This body of a servo motor, 182 mm long and at most 80 mm square, must keep out spray and take 11.2 N m from the stator; 6,000 a year. From the front end, the steel stator (74.09 mm across, 60 long, a 4.2 mm tab to 38 mm radius at 20°) ends at 78 mm and carries a 66 mm circuit board (the star board) at 88 mm, a 71.95 mm bearing shield with a 4 mm guide pin to 38 mm radius at 20° rests at 132 mm under four M4 screws on a 64 mm circle, a 13.8 mm connector pilot enters the top at 166 mm between M3 screws 20.4 mm apart, and two 6 mm lead tubes lie from 102 to 150 mm, 31.5 mm above the axis and 8 mm apart. Each end takes a 77 mm spigot, 5 mm long, with O-ring and four screws on an 85 mm circle, first at 59° (M4 in front, M3 behind), and a key must pass to M5 cap screws on a 90 mm circle.

Most features run lengthwise, so I extrude the body in 6063-T6 and bore it from both ends. A casting would need draft over 182 mm.

The section is 80 mm square. A channel in each corner, with a 5 mm root radius around the M5 screw, clears its 8.5 mm head by 0.7 mm. Four inner ribs carry the shield's screw ports, and a fifth has two open grooves for the tubes. A 4.4 mm keyway takes the stator's tab.

The front bore is 74 mm, 0.09 less than the stack, which goes in with the housing hot and stops on a shoulder at 78 mm. A groove ahead of the stack takes a snap ring. The shield slides down a 72.3 mm bore and is guided only in the last 8 mm, at 72 mm.

Both mouths are bored to 77 mm. The keyway reaches only 76.5 mm, so it doesn't cut the O-rings' sealing surface.

The part in build123d (millimetres):

```python
"""Housing. Its front end lies at z = 0 and its top toward +Y; angles run from +X toward +Y.

Sizes that end in _Y are counted from the front flange's mounting face, 10 mm ahead of the front end.
"""

from math import radians, tan
from build123d import *

FRAME = 80
LEAD = 0.5  # lead-in chamfer of bores, spigots and seats
SINK = 0.2  # countersink of tapped holes
DRAFT = 1.5
PITCH = {2.5: 0.45, 3: 0.5, 4: 0.7, 6: 1}  # ISO 261 coarse threads
FLANGE_T = 10
CASE_SCREW_CIRCLE, CASE_SCREW_ANGLE = 85, 59
FLANGE_SCREW = 4
FLANGE_THREAD_L = 11
COVER_SCREW = 3
COVER_THREAD_L = 8
LAND_D, LAND_L = 77, 5.5  # sealing bore at each end, wider than the keyway reaches
HOUSING_END_Y = 192
HOUSING_L = HOUSING_END_Y - FLANGE_T
CHANNEL_LIP, CHANNEL_ROOT, CHANNEL_R, LIP_BEVEL = 26, 27.3, 5, 1.8
EXTRUDED_BORE, STATOR_SEAT, SHIELD_SEAT = 70, 74, 72
SHIELD_WAY_D = 72.3
SHIELD_SEAT_L = 8
RIB_W, SHIELD_CIRCLE, PORT_SLIT = 7.6, 64, 1.7  # four inner ribs with tapped screw ports for the shield
SHIELD_SCREW = 4
PORT_THREAD_L = 14
SCREW_PORT = SHIELD_SCREW - PITCH[SHIELD_SCREW]
RIB_R = (SHIELD_CIRCLE - RIB_W) / 2
DUCT_W, DUCT_FROM = 18, 29.5  # inner rib whose two open grooves hold the lead tubes
HEAD_ROOM_D, HEAD_ROOM_Y = 72, 112  # keeps 3.6 of air round the star board's copper
KEYWAY_W, KEYWAY_R, KEYWAY_ANGLE = 4.4, 38.2, 20  # runs the whole length, and clocks stator and shield
SNAP_D = 75.6
SNAP_GROOVE = 1.6
SNAP_Y = 26.4
STACK_Y, SHEETS, SHEET_T = 28, 120, 0.5
STACK_L = SHEETS * SHEET_T
STACK_END_Y = STACK_Y + STACK_L
SHIELD_Y = 142
TUBE_D = 6
TUBE_PLAY = 0.2
TUBE_X = 4
TUBE_UP = 31.5
NECK_Y = 176
NECK_SCREW_X = 10.2
PORT_D = 14
UP = (Align.CENTER, Align.CENTER, Align.MIN)
DOWN = (Align.CENTER, Align.CENTER, Align.MAX)
OUTWARD = (Align.MIN, Align.CENTER)
UPWARD = (Align.CENTER, Align.MIN)


def lean(height, angle=DRAFT):
    return height * tan(radians(angle))


def half_section(*points):
    """The outline (radius, z) of a body of revolution."""
    with BuildSketch(Plane.XZ) as outline:
        with BuildLine():
            Polyline(*points, close=True)
        make_face()
    return outline.sketch


def drilled_depth(size, length):
    return length + 3 * PITCH[size]


def tapped_hole(size, length):
    """A blind tapped hole that runs down from z = 0, with its countersink and drill point."""
    r, core, deep = size / 2, (size - PITCH[size]) / 2, drilled_depth(size, length)
    with BuildPart(mode=Mode.PRIVATE) as hole:
        revolve(half_section((0, 0), (r + SINK, 0), (r, -SINK), (r, -length), (core, -length), (core, -deep), (0, -deep - lean(core, 20))), Axis.Z)
    return hole.part


def case_screws():
    return PolarLocations(CASE_SCREW_CIRCLE / 2, 4, CASE_SCREW_ANGLE)


def shield_screws():
    return PolarLocations(SHIELD_CIRCLE / 2, 4, 45)


def lead_tubes():
    return Locations((-TUBE_X, TUBE_UP), (TUBE_X, TUBE_UP))


def cross_outline():
    """The motor's section: a square with a channel in each corner for the mounting screws."""
    with BuildSketch() as outline:
        Rectangle(FRAME, FRAME)
        with PolarLocations(0, 4):
            Polygon((CHANNEL_ROOT, CHANNEL_ROOT), (FRAME / 2, CHANNEL_LIP), (FRAME / 2, FRAME / 2), (CHANNEL_LIP, FRAME / 2), align=None, mode=Mode.SUBTRACT)
        corners = outline.vertices().sort_by_distance((0, 0, 0))
        chamfer(corners[4:], LIP_BEVEL)
        fillet(outline.vertices().sort_by_distance((0, 0, 0))[:4], CHANNEL_R)
    return outline.sketch


def housing_mouth(seat, end, way):
    """The sealing bore at one end, and the lead-in to the seat behind it."""
    steps = [(LAND_D / 2 + 0.3, 0), (LAND_D / 2, 2 * LEAD), (LAND_D / 2, LAND_L), (seat / 2 + LEAD, LAND_L), (seat / 2, LAND_L + 2 * LEAD)]
    return [(r, end + way * z) for r, z in steps]


def stator_bore():
    shoulder, floor = STACK_END_Y - FLANGE_T, HEAD_ROOM_Y - FLANGE_T
    return [*housing_mouth(STATOR_SEAT, 0, 1), (STATOR_SEAT / 2, shoulder), (HEAD_ROOM_D / 2, shoulder), (HEAD_ROOM_D / 2, floor), (RIB_R - 1, floor)]


def shield_bore():
    floor = SHIELD_Y - FLANGE_T
    seat = floor + SHIELD_SEAT_L
    return [*housing_mouth(SHIELD_WAY_D, HOUSING_L, -1), (SHIELD_WAY_D / 2, seat + 2 * LEAD), (SHIELD_SEAT / 2, seat), (SHIELD_SEAT / 2, floor), (RIB_R - 1, floor)]


def housing_void():
    with BuildSketch() as void:
        Circle(EXTRUDED_BORE / 2)
        with PolarLocations((SHIELD_CIRCLE + RIB_W) / 2, 4, 45):
            SlotCenterToCenter(RIB_W, RIB_W, mode=Mode.SUBTRACT)
        with Locations((0, DUCT_FROM)):
            RectangleRounded(DUCT_W, DUCT_W, LEAD, align=UPWARD, mode=Mode.SUBTRACT)
        with shield_screws():
            Circle(SCREW_PORT / 2)
            Rectangle(RIB_W, PORT_SLIT, align=(Align.MAX, Align.CENTER))
        with lead_tubes():
            Circle((TUBE_D + TUBE_PLAY) / 2)
            Rectangle(TUBE_D - 1, TUBE_D, align=(Align.CENTER, Align.MAX))
        RectangleRounded(KEYWAY_R, KEYWAY_W, 0.4, rotation=KEYWAY_ANGLE, align=OUTWARD)
    return void.sketch


for_flange, for_cover = tapped_hole(FLANGE_SCREW, FLANGE_THREAD_L), tapped_hole(COVER_SCREW, COVER_THREAD_L)
with BuildPart() as housing:
    with BuildSketch():
        add(cross_outline())
        add(housing_void(), mode=Mode.SUBTRACT)
    extrude(amount=HOUSING_L)
    for bore, end in ((stator_bore(), 0), (shield_bore(), HOUSING_L)):
        revolve(half_section(*bore, (RIB_R - 1, end)), Axis.Z, mode=Mode.SUBTRACT)
    with Locations((0, 0, SNAP_Y - FLANGE_T)):
        Cylinder(SNAP_D / 2, SNAP_GROOVE, align=UP, mode=Mode.SUBTRACT)
    with case_screws():
        with Locations(Rot(180, 0, 0)):
            add(for_flange, mode=Mode.SUBTRACT)
        with Locations((0, 0, HOUSING_L)):
            add(for_cover, mode=Mode.SUBTRACT)
    with Locations((0, 0, SHIELD_Y - FLANGE_T)):
        with shield_screws():
            Cylinder(SHIELD_SCREW / 2, PORT_THREAD_L, align=DOWN, mode=Mode.SUBTRACT)
    with BuildSketch(Plane((0, FRAME / 2, NECK_Y - FLANGE_T), x_dir=(1, 0, 0), z_dir=(0, 1, 0))):
        Circle(PORT_D / 2)
        with GridLocations(2 * NECK_SCREW_X, 0, 2, 1):
            Circle(3 / 2)
    extrude(amount=-FRAME / 4, mode=Mode.SUBTRACT)

result = housing.part
```
